A crank is wanted for a shaft that turns at 2,400 rpm, 20 a year. Heights are from the top face of the shaft's upper ball bearing.

The shaft is 1.49 mm in diameter, with one flat 0.5 mm from its axis, facing away from the crank pin; it ends at 1.6 mm. The crank must also hold the bearing's inner ring (2.2 mm outside) down on the shaft's shoulder, without touching the fixed parts round it, which are level with that ring.

The pin is a hardened 1 mm needle roller, parallel to the shaft and 2.5 mm from it. It carries a 1.2 mm high roller that rests on the crank and takes up to 18 N, pointing outward from the shaft. Torque peaks at 16 mNm. A sliding yoke passes over at 1.8 mm, and fixed columns stand 4.25 mm from the axis.

Two press fits only 2.5 mm apart call for a metal that machines cleanly and gives a little, so this is free-cutting brass, milled on the end of a bar.

- The outline is a 1.5 mm radius round the shaft and 1.1 mm round the pin, joined by tangents. That leaves 0.77 mm and 0.6 mm of wall, and the tip sweeps at 3.6 mm, 0.65 mm clear of the columns.
- The plate is 1.3 mm thick, its top level with the shaft's end and 0.2 mm under the yoke.
- A boss, 2.1 mm across and 0.3 mm high, presses on the inner ring only and lifts the plate clear of the fixed parts.
- The shaft's bore is broached with a matching flat, which carries the torque and sets the angle. It is 0.02 mm tight. The pin's hole is reamed 0.01 mm tight.

The part in OpenSCAD (millimetres):

```openscad
// Crank. Origin on the shaft's axis at the plate's underside, 0.3 mm above the bearing's top face.

$fn = 96;
eps = 0.01;

PIVOT_D = 1;  // crank pin
PIN_PRESS = 0.01;
SHAFT_PRESS = 0.02;
SHOULDER_D = 2.1;
SHOULDER_H = 0.3;
JOURNAL_D = 1.49;
JOURNAL_FLAT = 0.5;
THROW = 2.5;
CRANK_T = 1.3;
CRANK_HUB_R = 1.5;
CRANK_TIP_R = 1.1;

// A circle at the origin and a smaller one along X, joined by their tangents.
module egg(big, small, distance) {
    hull() {
        circle(big);
        translate([distance, 0]) circle(small);
    }
}

// A circle with one flat, which faces -X.
module journal_section(diameter, flat) {
    intersection() {
        circle(d = diameter);
        translate([-flat, -diameter]) square(2 * diameter);
    }
}

module crank_bore() {
    journal_section(JOURNAL_D - SHAFT_PRESS, JOURNAL_FLAT - SHAFT_PRESS / 2);
}

module crank() {
    difference() {
        union() {
            linear_extrude(CRANK_T) egg(CRANK_HUB_R, CRANK_TIP_R, THROW);
            // clamps the bearing's inner ring on the shaft's shoulder
            translate([0, 0, -SHOULDER_H]) cylinder(d = SHOULDER_D, h = SHOULDER_H + eps);
        }
        translate([0, 0, -SHOULDER_H - eps])
            linear_extrude(SHOULDER_H + CRANK_T + 2 * eps) {
                crank_bore();
                translate([THROW, 0]) circle(d = PIVOT_D - PIN_PRESS);
            }
    }
}

crank();
```
